A 400 V, 909 A copper stem leaves a transformer tank through a steel plate. Design the insulator on the air side. Distances are from the plate's outer face.

- Plate: 6 mm thick, hole 56 mm. Stem: plain shank of 32 mm.
- A flat gasket, 84 × 55 mm and 2.5 mm thick when squeezed, seals insulator to plate.
- A rubber ring, 41 mm outside and 8 mm high when free, seals the shank. A flat metal cap, 60 mm across, presses on it; the cap's underside ends 45 mm out. Squeeze: 10 to 25 %.
- A second insulator inside the tank has a 57 mm counterbore, from 8.5 to 17 mm behind the face. Insulators mustn't touch.
- Surface path from cap to plate: 20 mm at least, with condensation.
- Oil behind it at up to 50 kPa; outdoor cabinet, −25 to 40 °C. Braids keep side loads off.
- Bushings stand at least 130 mm apart.
- 1,200 a year.

Porcelain doesn't track when damp, and neither hot oil nor age softens it under the stem's clamping force. The part is round throughout, so it is turned leather-hard, glazed and fired.

A 54 mm spigot passes through the plate with 1 mm all round, which allows for uneven shrinkage in the kiln. It runs on to 14 mm behind the face. There it overlaps the inner insulator by 5.5 mm, so no straight gap leads from stem to plate, and it stops 3 mm short of the counterbore's floor. The gaskets alone carry the clamping.

The 90 mm flange covers the 84 mm gasket. A second rib of the same diameter, with a 70 mm groove between, stretches the surface path to about 60 mm.

The outer end stands 45 mm out and is ground flat after firing, so that the cap seats on it. A recess there, 44 mm wide and 6.5 deep, holds the rubber ring, which the seated cap squeezes from 8 to 6.5 mm, or 19 %. The bore is 34 mm, clear of the shank.

The cap needs this seat, because the ring alone can't pass on enough of the stem's pull to make the flat gaskets seal. With rubber of 5 MPa, the ring's 540 mm² bear about 0.5 kN at 19 %, but a flat gasket's 3170 mm² need at least 2.6 kN to go from 3 to 2.5 mm. If the end stood 1 mm lower, clear of the cap, a nut tightened that far would drive the cap down onto it and squeeze the ring by 31 %, beyond the limit. At 45 mm the porcelain takes the rest of the pull and passes it to the flat gaskets, and the ring stays at 19 %.

The model is in OpenSCAD:

```openscad
// Outer porcelain.

$fn = 180;

SQUEEZED = 2.5;
PORCELAIN_OUT = 45;  // ground flat after firing; the cap seats here
PORCELAIN_BORE = 34;
SEAL_RECESS = [44, 6.5];
SEAL_SEAT = PORCELAIN_OUT - SEAL_RECESS[1];

bore = PORCELAIN_BORE / 2;
recess = SEAL_RECESS[0] / 2;

function xy(c) = [c[0], c[1]];
function unit(v) = v / norm(v);

// The arc that rounds corner p between its neighbours a and b.
function rounded(a, p, b, radius) =
    let (
        u = unit(a - p),
        v = unit(b - p),
        half = acos(u * v) / 2,
        centre = p + unit(u + v) * radius / sin(half),
        start = p + u * radius / tan(half) - centre,
        sweep = -sign(cross(u, v)) * (180 - 2 * half),
        steps = ceil(abs(sweep) / 5)
    )
    [for (i = [0 : steps])
        let (t = sweep * i / steps)
        centre + [start[0] * cos(t) - start[1] * sin(t),
                  start[0] * sin(t) + start[1] * cos(t)]];

// A polygon; a third number rounds its corner.
module outline(corners) {
    n = len(corners);
    polygon([
        for (i = [0 : n - 1])
            let (c = corners[i])
            each len(c) == 3
                ? rounded(xy(corners[(i + n - 1) % n]), xy(c),
                          xy(corners[(i + 1) % n]), c[2])
                : [c]
    ]);
}

// Revolves a profile of radius and z.
module turned(profile) {
    rotate_extrude() outline(profile);
}

turned([
    [bore, -14], [27, -14], [27, SQUEEZED], [45, SQUEEZED, 2], [45, 16, 4],
    [35, 19, 3], [35, 28, 3], [45, 30, 3], [45, 38, 3],
    [33, PORCELAIN_OUT, 3], [recess, PORCELAIN_OUT], [recess, SEAL_SEAT],
    [bore, SEAL_SEAT]
]);
```
